Fifteen leads, 4 to 9 mm thick, cross a closed steel cantilever on their way to a measuring slide. They need a carrier that keeps them side by side and off the cantilever's floor.

- The carrier hangs on the inner face of the front plate, which is 12.7 mm thick.
- That plate has five 6.6 mm holes in a level row, 146 mm apart. The first hole is the datum.
- Screws go in from outside. Nobody can hold a nut inside once the leads are in.
- The cantilever's floor lies 20.5 mm below the row.
- Leads drop in from above about 70 mm past the first hole. The carrier must end before 685 mm, where M12 screws of a beam outside come through the plate and stand 1.8 mm proud. Openings for the leads follow from 770 mm.
- Inside depth behind the plate: 524 mm.
- Load: the leads' own weight. Dry, some dust.
- Six a year.

Leads that come in from above and may be added later call for an open channel. I cut it by laser from 3.04 mm galvanised sheet and bend it twice. The zinc saves painting inside a closed box.

The channel is 180 mm wide outside, 174 mm inside. That gives each of the fifteen leads 11.6 mm, more than the thickest needs. The sides are 50 mm high. It is 640 mm long, from 28 mm before the first hole to 28 mm past the last.

Its underside lies 19 mm below the holes, which leaves 1.5 mm above the cantilever's floor. The holes also stay well clear of the bend, whose inside radius is 4 mm.

Five 8.7 mm holes take self-clinching M6 nuts, pressed in before the channel goes in. One person can then drive the screws from outside.

The leads run out over the channel's far end, where a square laser-cut edge could chafe them. They need a rounding of at least 0.5 mm. I round the edges of both ends to 1 mm, which leaves room for handwork, and have it done on the flat blank before bending. It takes off some zinc beside the cut, which is bare anyway; in this dry box neither needs paint.

CAD program (build123d, mm):

```python
"""Cable duct. x runs from the front plate's inner face into the box, y up and z along the row of holes.
The origin lies on the underside, at the end before the first hole, which is at (0, 19, 28).
DUCT_SCREWS, DUCT_LEFT and DUCT_BOTTOM are places on the whole machine."""

import functools
from build123d import *

T3 = 3.04
CLINCH_HOLE = 8.7  # self-clinching nut M6
DUCT_SCREWS = [(313 + 146 * k, 840) for k in range(5)]
DUCT_LEFT, DUCT_LENGTH, DUCT_WIDTH, DUCT_HEIGHT, DUCT_BOTTOM = 285, 640, 180, 50, 821
DUCT_EDGE = 1  # rounding of both ends, which spares the leads; done on the flat blank
UP = (0, 0, 1)
LEFT = (-1, 0, 0)
RIGHT = (1, 0, 0)
FRONT = (0, -1, 0)
BACK = (0, 1, 0)
HANGING = (Align.CENTER, Align.CENTER, Align.MAX)


def on(point, normal, x=None):
    """A place whose z is the normal; on upright faces its y points up."""
    return Location(Plane(point, x_dir=x or {FRONT: RIGHT, BACK: LEFT, RIGHT: BACK, LEFT: FRONT}.get(normal, RIGHT), z_dir=normal))


def spread(place, spots, z=0, turn=Location()):
    return [place * Pos(x, y, z) * turn for x, y in spots]


def piece(make):
    """Builds a piece once and names it after its function."""
    @functools.cache
    @functools.wraps(make)
    def named():
        part = make()
        part.label = make.__name__[5:].replace("_", " ").capitalize()
        return part
    return named


def outline(*points):
    """A sketch through corners (x, y) or (x, y, radius)."""
    with BuildSketch(mode=Mode.PRIVATE) as sketch:
        with BuildLine():
            if any(len(p) > 2 for p in points):
                FilletPolyline(*[p[:2] for p in points], radius=[p[2] if len(p) > 2 else 0 for p in points], close=True)
            else:
                Polyline(*points, close=True)
        make_face()
    return sketch.sketch


def folded(path, thickness, radius=None):
    """The section of a bent sheet that lies left of the path; inside radii are 1.3 x the thickness, unless given."""
    points, radius = [Vector(*p) for p in path], radius or round(1.3 * thickness)
    normals = [Vector(a.Y - b.Y, b.X - a.X).normalized() for a, b in zip(points, points[1:])]
    near, far = [], []
    for k, point in enumerate(points):
        a, b = normals[max(k - 1, 0)], normals[min(k, len(normals) - 1)]
        turn, other = a.cross(b).Z, point + (a + b) * (thickness / (1 + a.dot(b)))
        near.append((point.X, point.Y, *([radius + thickness * (turn > 0)] if abs(turn) > 0.01 else [])))
        far.append((other.X, other.Y, *([radius + thickness * (turn < 0)] if abs(turn) > 0.01 else [])))
    return outline(*near, *reversed(far))


def face_at(at):
    return at if isinstance(at, Location) else Pos(0, 0, at)


def drill(diameter, spots, at, depth):
    """Holes that go down from a face, which is given by its height or as a place."""
    with Locations(*spread(face_at(at), spots)):
        Cylinder(diameter / 2, depth, align=HANGING, mode=Mode.SUBTRACT)


def lay(sketch, low, high, mode=Mode.ADD):
    """Extrudes a flat sketch between two heights."""
    extrude(Pos(0, 0, low) * sketch, amount=high - low, dir=UP, mode=mode)


@piece
def make_cable_duct():
    with BuildPart() as duct:
        lay(folded([(0, DUCT_HEIGHT), (0, 0), (DUCT_WIDTH, 0), (DUCT_WIDTH, DUCT_HEIGHT)], T3), 0, DUCT_LENGTH)
        for end in (0, -1):
            fillet(duct.edges().group_by(Axis.Z)[end], DUCT_EDGE)
        drill(CLINCH_HOLE, [(x - DUCT_LEFT, z - DUCT_BOTTOM) for x, z in DUCT_SCREWS], on((0, 0, 0), LEFT, UP), T3)
    return duct.part


result = make_cable_duct()
```
